- Keeps a small 5 V sensor board from touching the steel plate behind it.
- Datum: the motor axis, with 0 degrees along the board's tail.
- The board is a sector from radius 10.5 to 25, spanning 190 degrees about 0. A tail 12 mm wide reaches radius 32.2, with the wire holes 30.7 from the axis.
- The plate has a 20 mm round hub, 1.5 mm high, in the middle. Under the tail it is cut away from radius 26.5 outward.
- Two M2 screws hold the board, at radius 14 and plus and minus 80 degrees.
- Vacuum, so low outgassing; -40 to 80 °C; launch vibration.
- 20 pieces a year.

At 5 V almost any film insulates; what counts is that solder points do not wear through it in vibration and that it gives off little gas. Plain PET film, 0.3 mm thick, does both and can be laser-cut without a tool.

The outline follows the board's sector, from radius 10.5 to 25 over 190 degrees, so it clears the plate's hub by 0.5 mm. Corners are rounded 1 mm so that they do not start a tear. Two 2.2 mm holes share the board's screws, which locate and clamp the film.

The tail is left uncovered, because the plate is cut away under the wire holes. Between radius 25 and 26.5 the tail still passes over metal with only a 0.3 mm air gap, so no solder may stand on the back of the board there.

CAD program (FreeCAD, mm):

```python
"""Board insulator."""

import FreeCAD as App
import Part
from FreeCAD import Vector
from math import cos, radians, sin

FILM_T = 0.3
BOARD_INNER_R = 10.5
BOARD_OUTER_R = 25
BOARD_ARC = 190
BOARD_PCD = 28
BOARD_SCREW_ANGLE = 80


def polar(radius, angle):
    return Vector(radius * cos(radians(angle)), radius * sin(radians(angle)), 0)


def ring(pcd, angles):
    """Points on a pitch circle."""
    return [polar(pcd / 2, angle) for angle in angles]


def board_outline():
    """A sector round the plate's hub; the tail, along +x, is for the board only, and the film is drawn without it."""
    outer = [polar(BOARD_OUTER_R, k * BOARD_ARC / 2) for k in (-1, 0, 1)]
    inner = [polar(BOARD_INNER_R, k * BOARD_ARC / 2) for k in (1, 0, -1)]
    return Part.Face(Part.Wire([
        Part.Arc(*outer).toShape(),
        Part.LineSegment(outer[-1], inner[0]).toShape(),
        Part.Arc(*inner).toShape(),
        Part.LineSegment(inner[-1], outer[0]).toShape(),
    ]))


film = board_outline().extrude(Vector(0, 0, FILM_T))  # plain PET film, which is low-outgassing
corners = [e for e in film.Edges if e.BoundBox.ZLength > FILM_T / 2]
film = film.makeFillet(1, corners)

for point in ring(BOARD_PCD, (-BOARD_SCREW_ANGLE, BOARD_SCREW_ANGLE)):
    film = film.cut(Part.makeCylinder(1.1, FILM_T, point))

result = film
Part.show(result)
```
